A belt-driven shaft enters the greased reducer of a robot's shoulder through a casting wall. This part carries the shaft and closes the opening. Distances are from the reducer's face that bears on the wall.

- The wall is aluminium, 6 mm thick, with a 72.1 mm hole.
- The reducer behind it has a 72 mm bore 2.5 mm deep, then a 50 mm one. Twelve M3 threads on an 84 mm circle are reached through the wall.
- The reducer's rotor starts 19.5 mm inside and must run true to the 72 mm bore.
- The shaft runs in two ball bearings, 15 × 28 × 7 mm, and a seal, 18 × 28 × 4 mm, next to the rotor.
- The belt pulley bears on the outer bearing's inner ring, 10 mm outside. The belt pulls with 89 N, 22 mm outside.
- No grease may leak.
- 1,000 a year.

The shaft has to follow the reducer, so the cap centres in the reducer's bore and floats in the wall. Its spigot is 71.97 mm across and reaches 2 mm into the 72 mm bore. In the wall's hole it has 0.13 mm of play.

Everything is round about one axis, so I turn it from C45 and drill the screw ring. Steel expands with the bearings and the reducer, which keeps the fits. It is left bare.

A 34 mm boss runs in to 19 mm, 0.5 mm short of the rotor, and holds the seal and the inner bearing. The outer bearing sits flush with the outside at 10 mm. The bearing centres are then 18 mm apart, and the belt pulls 15.5 mm beyond the outer one, which carries 89 × 33.5 / 18 = 166 N plus the belt's preload.

The rim is 90 mm across and 4 mm thick. Twelve M3 screws clamp it, the wall and the reducer together. An O-ring of 1.5 mm cord on the spigot, squeezed by 20%, seals the hole.

The model, in FreeCAD:

```python
"""J2 input cap."""

import math
import FreeCAD as App
import Part
from FreeCAD import Vector

LEAD_IN = 0.5
PLAY, FLOAT = 0.03, 0.1  # off a spigot that slides in; on the wall's hole, in which a cap floats
G7 = 0.02
CLEAR = {3: 3.4}
CHEEK_PAD = 56
CHEEK_SEAT = 62
BEARING = {"6902": (15, 28, 7)}
PILOT = 2
CAP_GLAND = 1.2
CAP_GROOVE = (-3.5, -1.5)

# J2 reducer
d, pilot, long, wave = 90, 70, 29, 8
outer, screw, n_outer = 84, 3, 12

# J2 cartridge
wall, proud, bearing, seal_wide = CHEEK_SEAT - CHEEK_PAD, 10, "6902", 4


def polar(r, angle):
    return r * math.cos(math.radians(angle)), r * math.sin(math.radians(angle))


def circle_of(count, d, start=0):
    return [polar(d / 2, start + 360 * k / count) for k in range(count)]


def chamfered(corners):
    """The points of a turned section from its corners (diameter, z) or (diameter, z, chamfer)."""
    points = []
    for a, b, c in zip(corners[-1:] + corners, corners, corners[1:] + corners[:1]):
        here = Vector(b[0] / 2, 0, b[1])
        if len(b) > 2:
            points += [here + (Vector(n[0] / 2, 0, n[1]) - here).normalize() * b[2] for n in (a, c)]
        else:
            points.append(here)
    return points


def turned(corners):
    """Revolves a section about z."""
    points = chamfered(corners)
    face = Part.Face(Part.makePolygon(points + points[:1]))
    return face.revolve(Vector(0, 0, 0), Vector(0, 0, 1), 360)


# The inner end of the cap, and the inner face of its inner bearing
_, bore, wide = BEARING[bearing]
end = long - wave - 1.5 - 0.5
inner = end - seal_wide - wide

boss, spigot, top = bore + 6, pilot + 2 - PLAY, -proud
cap_groove = round(pilot + 2 + FLOAT - 2 * CAP_GLAND, 1)
seal_groove = [(spigot, CAP_GROOVE[0]), *((cap_groove, z) for z in CAP_GROOVE), (spigot, CAP_GROOVE[1])]
section = [
    (d, top, 0.3), (d, -wall), (spigot, -wall), *seal_groove,
    (spigot, PILOT, LEAD_IN), (boss, PILOT), (boss, end, LEAD_IN),
    (bore + G7, end, LEAD_IN), (bore + G7, inner), (bore - 3, inner),
    (bore - 3, wide - proud), (bore + G7, wide - proud), (bore + G7, top, LEAD_IN),
]
piece = turned(section)

# flexspline screws
holes = [
    Part.makeCylinder(CLEAR[screw] / 2, proud - wall + 1, Vector(x, y, top - 0.5))
    for x, y in circle_of(n_outer, outer, 180 / n_outer)
]

result = piece.cut(holes)
Part.show(result)
```
